This hollow shaft takes up to 26 N·m at 3,430 rpm through a robot's forearm. It turns inside a tube of 39 bore and round a 15 mm rod weighing 1.4 kg/m.

Positions from the rear pulley's rear face:
- coupling on the rod, 39 across, turning at its own speed: ends at -6
- pulley, bore 30: 0 to 33
- rear bearing 6006: 33 to 46, pushed on over the rear end
- steady bearing 6706 (30 × 37), rubber-mounted in the outer tube: centre 526
- the rod's two steadies, in rubber jackets 23.4 across, inside the shaft: 376 and 776
- lip seal for 30: 1,008 to 1,015
- front bearing 6006: 1,022 to 1,035, locating the shaft
- mitre gear, bore 30: 1,046 to 1,068, with a spacer behind it

A 15 × 24 × 5 seal closes the gap to the rod at the front end, which may reach 1,080. Oil in front, dry behind. 150 a year.

Torque is no problem: in a tube of 30 × 23 it makes only 7.5 MPa. Whirling is. Held at its ends alone and carrying the rod, the shaft would whirl near 3,700 rpm, so the steady at 526 is needed.

I saw it from ground hollow shafting, whose hard surface suits the lip seal; the ends are annealed so that key seats can be cut. Its length is 1,077.

The wall is only 3.5 thick, so the keys are the flat 8 × 5 kind, sunk 2, which leaves 1.5 under them. Three circlips do the locating: one behind the pulley, and two that shut in front bearing, spacer and gear.

Between the seats the outside is relieved to 29.8, so the steady bearing is not dragged over nearly half a metre of tight shaft. The front mouth is bored to 24 for 5 mm to take the rod's seal, and starts just beyond the key seat.

The model, in build123d:

```python
"""A5 shaft, along z from its rear end at 0, which lies 4.5 behind the rear pulley's rear face.

A5_TUBE and A5_PULLEY_X count from the elbow axis, 326 in front of that face.
"""

import math
from collections import namedtuple
from build123d import *

Bolts = namedtuple("Bolts", "d points grip length")
Key = namedtuple("Key", "w h length sunk")
Reducer = namedtuple("Reducer", "out nose flange spigot core race hub bore z_nose z_race z_flange z_seat z_end dowel case output")
Spline = namedtuple("Spline", "module teeth length play")


def ring(circle, count):
    """Evenly spaced points on a pitch circle, astride the x axis."""
    return [polar(circle / 2, 360 * (k + 0.5) / count) for k in range(count)]


def polar(r, angle, x=0, y=0):
    return x + r * math.cos(math.radians(angle)), y + r * math.sin(math.radians(angle))


def grid(w, h, x=0, y=0):
    return list(dict.fromkeys((x + i * w / 2, y + j * h / 2) for i, j in ((-1, -1), (1, -1), (1, 1), (-1, 1))))


FOREARM_LENGTH = 1100
LEAD_IN = 0.5
PRESS = 0.02
CIRCLIPS, CLIP_END = {15: (14.3, 1, 18.7), 20: (19, 1.2, 24), 30: (29, 1.5, 33.7), 40: (37.5, 1.75, 47)}, 3  # groove, thickness and outside by shaft: DIN 471, and a snap ring SW 30
KEY_5 = Key(5, 5, 20, 3)
KEY_FLAT = Key(8, 5, 20, 2)
BEARINGS = {"6204": (20, 47, 14), "6302": (15, 42, 13), "6006": (30, 55, 13), "6009": (45, 75, 16), "61916": (80, 110, 16), "22208": (40, 80, 28),
            "6702": (15, 21, 4), "6706": (30, 37, 4), "6008": (40, 68, 15)}
BEARINGS |= {f"{size} open": BEARINGS[size] for size in ("6204", "6006")}
A6_SHAFT_SEAL = (15, 24, 5)
SEAL_LEAD, LONG_SEAL_LEAD, SEAL_LEAD_ANGLE = 4, 7, 20  # the long one on shafts from 50
WRIST_BOLT_POINTS = [polar(80, side + a) for side in (90, 270) for a in (-45, -15, 15, 45)]
REDUCERS = {  # diameters, then heights from the output face
    "A1": Reducer(400, 490, 580, 480, 380, 440, 170, 124, 15, 36, 100, 130, 150, 180, Bolts(12, ring(540, 24), 30, 50), Bolts(16, ring(300, 16), 35, 65)),
    "A2": Reducer(320, 390, 470, 370, 280, 336, 70, 0, 15, 46, 107, 135, 210, 140, Bolts(12, ring(436, 24), 28, 50), Bolts(20, ring(200, 16), 45, 80)),
    "A3": Reducer(310, 384, 460, 350, 270, 320, 70, 0, 50, 60, 70, 95, 160, 110, Bolts(10, ring(430, 32), 25, 45), Bolts(16, ring(274, 24), 40, 65)),
    "A4": Reducer(190, 224, 276, 210, 160, 192, 70, 44, 10, 22, 57, 75, 95, 75, Bolts(8, ring(250, 16), 18, 35), Bolts(12, WRIST_BOLT_POINTS, 145, 160)),
    "A5": Reducer(136, 164, 208, 160, 120, 144, 44, 0, 8, 14, 42, 55, 66, 56, Bolts(8, ring(188, 16), 13, 30), Bolts(10, ring(98, 12), 55, 80)),
    "A6": Reducer(128, 152, 186, 136, 100, 122, 44, 0, 8, 22, 45, 58, 78, 56, Bolts(6, ring(170, 16), 13, 25), Bolts(10, ring(76, 8), 13, 30)),
}
A6_SPLINE = Spline(0.8, 17, 22, 0.03)
A6_NECK, A6_RUN_OUT, A6_NECK_R = 11.4, 8, 2.5
BEVEL_TOE = 28
BEVEL_BACK = 50
PULLEY_WIDTH = 30
BACKLASH = 0.15
FOREARM_NOSE = 600
A4_TUBE, A5_TUBE, A6_ROD = (45, 39, -276, 655), (30, 23, -330.5, 746.5), (15, 0, -352, 861)  # outside, bore, from, to
STEADIES = {"A5": ("6706", [200], "A4"), "A6": ("6702", [50, 450], "A5")}
STEADY_LAND = 10
A5_PULLEY_X = -326
WRIST_REAR = FOREARM_NOSE + REDUCERS["A4"].z_seat - FOREARM_LENGTH
A5_CROSS_X, A6_CROSS_X = -330, -310
A5_BEARING = 61
SLEEVE_DEPTH = 22
SLEEVE_SUNK = 19
ADD, CUT = Mode.ADD, Mode.SUBTRACT
WAYS = {"+X": (1, 0, 0), "-X": (-1, 0, 0), "+Y": (0, 1, 0), "-Y": (0, -1, 0), "+Z": (0, 0, 1), "-Z": (0, 0, -1)}


def face_at(way, x=0, y=0, z=0):
    """A work plane through a point, looking that way."""
    return Plane((x, y, z), (0, 1, 0) if "X" in way else (1, 0, 0), WAYS[way])


def disc(d, x=0, y=0):
    return Face(Wire.make_circle(d / 2, Plane((x, y, 0))))


def outline(points, r=0):
    face = Face(Wire.make_polygon([(x, y, 0) for x, y in points]))
    face = face if face.normal_at().Z > 0 else Face(Wire.make_polygon([(x, y, 0) for x, y in points[::-1]]))
    return face.fillet_2d(r, face.vertices()) if r else face


def hull(circles, grow=0):
    """The face inside a band laid anticlockwise round circles (x, y, r)."""
    circles = [(x, y, r + grow) for x, y, r in circles]
    if len(circles) == 1:
        return disc(2 * circles[0][2], *circles[0][:2])
    pairs = list(zip(circles, circles[1:] + circles[:1]))
    normals = [math.degrees(math.atan2(b[1] - a[1], b[0] - a[0]) - math.acos((a[2] - b[2]) / math.dist(a[:2], b[:2]))) for a, b in pairs]
    edges = []
    for (a, b), before, after in zip(pairs, normals[-1:] + normals, normals):
        arc = [polar(a[2], t, *a[:2]) for t in (before, before + (after - before) % 360 / 2, after)]
        edges += [Edge.make_three_point_arc(*arc), Edge.make_line(arc[2], polar(b[2], after, *b[:2]))]
    return Face(Wire(edges))


def rounds(points, r):
    return [(x, y, r) for x, y in points]


def pad(sketch, plane, height, taper=0, mode=ADD):
    return extrude(plane * sketch, height, dir=plane.z_dir, taper=taper, mode=mode)


def spin(profile, plane=Plane.XY, mode=ADD):
    """Revolves (radius, height) points about the plane's normal."""
    return revolve(plane * (Plane.XZ * outline(profile)), Axis(plane.origin, plane.z_dir), mode=mode)


def steps(sizes, start=0, inside=False, lead=LEAD_IN, cones=()):
    """(radius, height) points along steps (diameter, up to), with a lead-in on each outer corner; at the heights in cones it is a seal's cone."""
    way, points, slope = -1 if inside else 1, [], math.tan(math.radians(SEAL_LEAD_ANGLE))
    for k, (d, end) in enumerate(sizes):
        for z, side in ((start, -1), (end, 1)):
            step = way * (d - sizes[k + side][0]) / 2 if 0 <= k + side < len(sizes) else d
            cone = min(step, slope * (SEAL_LEAD if d < 50 else LONG_SEAL_LEAD))
            across, along = (cone, cone / slope) if z in cones else (lead, lead)
            points += [(d / 2, z - side * along), (d / 2 - way * across, z)][::side] if d and lead and step > lead else [(d / 2, z)]
        start = end
    return list(dict.fromkeys(points))


def turn(outside, inside=(), grooves=(), recesses=(), cones=(), coves=(), start=0, plane=Plane.XY, lead=LEAD_IN, mode=ADD):
    """A stepped round body; grooves and round-bottomed coves outside and recesses in the bore are (root diameter, from, width)."""
    spin(steps(outside, start, lead=lead, cones=cones) + steps(inside or [(0, outside[-1][1])], start, True, lead)[::-1], plane, mode)
    for root, z, width in grooves:
        spin(grid(20, width, root / 2 + 10, z + width / 2), plane, CUT)
    for root, z, width in recesses:
        pad(disc(root), plane.offset(z), width, mode=CUT)
    for root, z, width in coves:
        cove = hull(rounds(grid(20, 0, (root + width) / 2 + 10, z + width / 2), width / 2))
        revolve(plane * (Plane.XZ * cove), Axis(plane.origin, plane.z_dir), mode=CUT)


def clip_groove(d, face, way=1, sizes=CIRCLIPS):
    """The groove of a circlip that bears on a face, from above it or from below."""
    root, thick, _ = sizes[d]
    width = round(thick + 0.1, 2)
    return root, min(face, face + way * width), width


def key_outline(key, tight=0):
    return hull(rounds(grid(0, key.length - key.w), (key.w - tight) / 2))


def key_seat(key, d, z):
    pad(key_outline(key, PRESS), face_at("+X", d / 2 - key.sunk, 0, z), key.h, mode=CUT)


def involute(module, teeth, count, backlash=BACKLASH):
    """(radius, half angle of the tooth) from root to tip."""
    pitch, pressure = module * teeth / 2, math.radians(20)
    base, root, tip = pitch * math.cos(pressure), pitch - 1.25 * module, pitch + module
    half = (math.pi * module / 2 - backlash) / (2 * pitch) + math.tan(pressure) - pressure
    radii = [max(base, root) + (tip - max(base, root)) * k / (count - 1) for k in range(count)]
    return [(r, math.degrees(half - math.tan(math.acos(base / r)) + math.acos(base / r))) for r in radii]


def spline_points(spline, play=0):
    """Round all the teeth."""
    flank = involute(spline.module, spline.teeth, 4, play)
    flank = [(spline.module * (spline.teeth / 2 - 1.25), flank[0][1]), *flank]
    return [polar(r, 360 * k / spline.teeth + side * a) for k in range(spline.teeth) for side in (-1, 1) for r, a in flank[::-side]]


def splined(spline, start):
    """Cuts the gaps between a shaft's teeth."""
    gaps = disc(spline.module * (spline.teeth + 4)) - outline(spline_points(spline, spline.play))
    pad(gaps, Plane.XY.offset(start), spline.length, mode=CUT)


SLEEVE_X = WRIST_REAR + SLEEVE_SUNK + SLEEVE_DEPTH
BEVEL_KEY = (BEVEL_TOE + BEVEL_BACK) / 2
RELIEF = 0.2
SLEEVE_SEAT = SLEEVE_X - A5_CROSS_X + A5_BEARING
SLEEVE_SHOULDER = SLEEVE_SEAT + BEARINGS["6006"][2]


def shifted(sizes, start):
    return [(d, end - start) for d, end in sizes]


A5_APEX, A6_APEX, A5_BEARING_X = [FOREARM_LENGTH + x for x in (A5_CROSS_X, A6_CROSS_X, SLEEVE_X - SLEEVE_SHOULDER)]
LONG_SHAFTS = {  # tube, key, and where along the forearm the keys sit
    "A4": (A4_TUBE, KEY_FLAT, [A4_TUBE[2] + 12, A4_TUBE[3] - 15]),
    "A5": (A5_TUBE, KEY_FLAT, [A5_PULLEY_X + PULLEY_WIDTH / 2, A5_APEX - BEVEL_KEY]),
    "A6": (A6_ROD, KEY_5, [A6_APEX + BEVEL_KEY]),
}
SHAFT_CLIPS = {  # the face that each circlip bears on, and the side that it lies on; two shut in each mitre gear with its bearing
    "A5": [(A5_BEARING_X, -1), (A5_APEX - BEVEL_TOE, 1), (A5_PULLEY_X, -1)],
    "A6": [(A6_APEX + BEVEL_TOE, -1), (A6_ROD[3] - CLIP_END, 1)],
}
RELIEVED = {"A5": (A4_TUBE[2], FOREARM_LENGTH + WRIST_REAR), "A6": (A6_ROD[2], A6_APEX + BEVEL_TOE - 5)}  # so that no steady's ring is dragged tight over the long stretches between the seats
A6_SEAL_X = A5_TUBE[3] - A6_SHAFT_SEAL[2] / 2


def reliefs(axis):
    """(diameter, from, length) between a long shaft's seats."""
    if axis not in RELIEVED:
        return []
    (d, _, start, _), (first, last) = LONG_SHAFTS[axis][0], RELIEVED[axis]
    ends = [first, *(x + side * STEADY_LAND / 2 for x in STEADIES[axis][1] + [A6_SEAL_X] * (axis == "A6") for side in (-1, 1)), last]
    return [(d - RELIEF, a - start, b - a) for a, b in zip(ends[::2], ends[1::2])]


def shaft_grooves(axis):
    d, _, start, _ = LONG_SHAFTS[axis][0]
    return reliefs(axis) + [clip_groove(d, x - start, way) for x, way in SHAFT_CLIPS.get(axis, ())]


def shaft_bores(axis):
    """The A5 tube's mouth holds the seal of the A6 shaft."""
    _, bore, start, end = LONG_SHAFTS[axis][0]
    return shifted([(bore, end - A6_SHAFT_SEAL[2]), (A6_SHAFT_SEAL[1], end)] if axis == "A5" else [(bore, end)], start)


axis = "A5"

(d, _, start, end), key, seats = LONG_SHAFTS[axis]
with BuildPart() as shaft:
    turn([(d, end - start)], shaft_bores(axis), shaft_grooves(axis))
    for x in seats:
        key_seat(key, d, x - start)
    if axis == "A6":
        splined(A6_SPLINE, 0)
        neck = hull(rounds(grid(d, A6_RUN_OUT, (A6_NECK + d) / 2 + A6_NECK_R, A6_SPLINE.length + A6_RUN_OUT / 2), A6_NECK_R))
        revolve(Plane.XZ * neck, Axis.Z, mode=CUT)

result = shaft.part
```
